One straight member joins a drone's body to each of its two landing skids, leaning outward by 18°.

Datum: the lower end, measured along the axis.

- Lower end: a 25.3 mm socket, 32 mm deep, glued, with an M4 bolt straight across, fore and aft, at 12 mm.
- Upper end: a 25.15 mm clamp, 40 mm deep, whose floor lies 372.8 mm from the lower socket's floor. A 3 mm pin enters from the outer side at 350.8 mm.
- The skid's axis lies 14 mm below the lower end.
- Hard landing: 1.6 kN straight up at the skid, without a lasting bend.
- As light as possible; outdoors.
- 240 a year.

The sockets settle a 25 mm outside diameter and a length of 372.8 mm. What is left to choose is alloy and wall.

Bending is worst at the clamp's mouth, 347 mm up the leg from the skid. The sideways lever is 347 x sin 18° = 107 mm, so the moment is 172 N·m. A 1.2 mm wall has a section modulus of 510 mm³, which gives 337 MPa, plus 17 from the push along the tube. 7075-T6 holds that; 6061, with its yield of 276 MPa, would bend. A 0.8 mm wall would see about 500 MPa and yield even in 7075. A 1 mm wall would see about 415 MPa, but 455 if it is drawn a tenth thin, and that is the least yield of drawn 7075-T6 tube: nothing would be left to spare.

The part is therefore drawn tube, sawn square. It has two drillings: 4.2 mm through both walls for the bolt, and 3.1 mm through the outer wall for the pin. The pin hole lies 18 mm inside the clamp, where the moment is already falling.

The part in FreeCAD (millimetres):

```python
"""Leg strut."""

import math
import FreeCAD as App
import Part
from FreeCAD import Vector

LOWER_Z = 390.5
CLAMP_PIN = (3, 6)  # clocks and secures the tube, and is driven through to free it
SPLAY = 18
SKID_Z = 15
STRUT_D = 25
STRUT_WALL = 1.2
LEG_L = (LOWER_Z - SKID_Z) / math.cos(math.radians(SPLAY))
TEE_FLOOR = 14
TEE_BOLT_Z = 26
TEE_BOLT_D = 4.2
MOUNT_FLOOR = 8
MOUNT_L = 48
MOUNT_PINCH = (6, 18)
STRUT_L = round(LEG_L - MOUNT_FLOOR - TEE_FLOOR, 1)


def tube(d, wall, length):
    return Part.makeCylinder(d / 2, length).cut(Part.makeCylinder(d / 2 - wall, length))


STRUT_BOLT_Z, STRUT_PIN_Z = TEE_BOLT_Z - TEE_FLOOR, LEG_L - MOUNT_L + MOUNT_PINCH[1] - TEE_FLOOR

strut = tube(STRUT_D, STRUT_WALL, STRUT_L)
bolt_hole = Part.makeCylinder(TEE_BOLT_D / 2, 2 * STRUT_D, Vector(0, -STRUT_D, STRUT_BOLT_Z), Vector(0, 1, 0))
strut = strut.cut(bolt_hole)
pin_hole = Part.makeCylinder(CLAMP_PIN[0] / 2 + 0.05, 6, Vector(STRUT_D / 2 - 3, 0, STRUT_PIN_Z), Vector(1, 0, 0))
strut = strut.cut(pin_hole)

result = strut
Part.show(result)
```
